A terminal box 1,050 mm long hangs under a moving platform, and this piece forms its back, top, bottom and part of its front. The datum is the middle of the lower back edge; y runs to the front. M6 screws into the welded frame above are at (x, y) = (-457, 65), (-172, 30), (-172, 190), (193, 30), (193, 190) and (358, 65). End walls close x = ±525.

The door's seal needs a flat face from 3 to 33 mm in from the top and bottom of the front. Door standoffs sit at z = 18 and 397, every 169 mm from x = -507 to 507. The back carries terminal standoffs at z = 250, x = -420, -240, 160 and 340, and M6 earth studs at (100, 320) and (-455, 270). The floor is 456 mm below the frame, and the platform's edge is at y = 355. The full box weighs about 30 kg. Forty a year.

One folded sheet saves seams that would need sealing. The shell is 1.5 mm DC01, laser cut and bent into a C with two lips, 335 deep and 415 high. That leaves about 40 mm above the floor and stays inside the platform's edge.

The lips are 36 mm high: the bend takes the first 3 mm, and the seal lies on flat sheet with 3 mm to spare. They also stiffen the long front edges.

Six screws carry 30 kg, but not evenly. With the door on, the weight acts about 180 mm from the back, so the two screws at y = 190 take about 130 N each at rest, and the other four little. The 1.5 mm sheet round a washer folds only at about 500 N (2π × 140 MPa × 1.5²/4), so it holds. The holes above are in a welded frame and won't be exact, so the shell's are 8 mm for M6, under large washers that spread the load on thin sheet. Holes of 7.1 mm take pressed-in standoffs for door and terminals, and 6 mm ones the earth studs. The shell is powder coated after its end walls are welded on, with the earth points masked.

The model, in build123d:

```python
"""Box shell. Origin: the middle of its lower back edge; the door is on the +y side."""

from build123d import *

THIN = 1.5
STUD_D = 6
STUB_Y = 775
CROSS_XS = (0, 365)
BOX_X, BOX_L, BOX_Y, BOX_D, BOX_H, BOX_LIP = 172, 1050, 710, 335, 415, 36
BOX_STUD = (100, 320)
DOOR_STUD = (-455, 270)
HANGER_YS, HANGER_XS = (740, 900), (-285, 530)
HANGER_HOLE = 8
BOX_SCREWS = [(x, y) for x in CROSS_XS for y in HANGER_YS] + [(x, STUB_Y) for x in HANGER_XS]
DOOR_INSET = 18
JAMB_X = BOX_L / 2 - DOOR_INSET
LIP_SCREWS = [(k * JAMB_X / 3, z) for k in range(-3, 4) for z in (DOOR_INSET, BOX_H - DOOR_INSET)]
STANDOFF_D = 7.1
TERMINAL_Z = 250
TERMINAL_SCREW_X = 90
TERMINAL_XS = {"24 V": -330, "400 V": 250}
TERMINAL_SCREWS = [(x + s * TERMINAL_SCREW_X, TERMINAL_Z) for x in TERMINAL_XS.values() for s in (1, -1)]
UP = (0, 0, 1)
FAR = (0, 1, 0)
NEAR = (0, -1, 0)
HANGING = (Align.CENTER, Align.CENTER, Align.MAX)


def facing(point, normal=UP):
    return Location(Plane(point, z_dir=normal))


def level(spots, z, dx=0, dy=0):
    return [(x + dx, y + dy, z) for x, y in spots]


def holes(d, depth, mouths, normal=UP):
    """Holes into a face that looks along normal."""
    with Locations(*[facing(mouth, normal) for mouth in mouths]):
        Cylinder(d / 2, depth, align=HANGING, mode=Mode.SUBTRACT)


def folded_section(plane, line, thickness, radius):
    """Sheet that lies to the left of line, with that inside radius at each corner."""
    face = [Vector(p) for p in line]
    lefts = [Vector(UP).cross(b - a).normalized() for a, b in zip(face, face[1:])]
    mitres = [lefts[0], *[(a + b) / (1 + a.dot(b)) for a, b in zip(lefts, lefts[1:])], lefts[-1]]
    back = [p + m * thickness for p, m in zip(face, mitres)]
    with BuildSketch(plane) as section:
        Polygon(*face, *back[::-1], align=None)
        for k, (a, b) in enumerate(zip(lefts, lefts[1:]), 1):
            inside, outside = (back[k], face[k]) if a.cross(b).Z > 0 else (face[k], back[k])
            fillet(section.vertices().sort_by_distance(inside)[0], radius)
            fillet(section.vertices().sort_by_distance(outside)[0], radius + thickness)
    return section.sketch


line = [(BOX_D, BOX_H - BOX_LIP), (BOX_D, BOX_H), (0, BOX_H), (0, 0), (BOX_D, 0), (BOX_D, BOX_LIP)]
with BuildPart() as shell:
    extrude(folded_section(Plane.YZ, line, THIN, THIN), BOX_L / 2, both=True)
    holes(HANGER_HOLE, THIN, level(BOX_SCREWS, BOX_H, -BOX_X, -BOX_Y))
    holes(STANDOFF_D, THIN, [(x, BOX_D, z) for x, z in LIP_SCREWS], FAR)
    holes(STANDOFF_D, THIN, [(x, 0, z) for x, z in TERMINAL_SCREWS], NEAR)
    holes(STUD_D, THIN, [(x, 0, z) for x, z in (BOX_STUD, DOOR_STUD)], NEAR)

result = shell.part
```
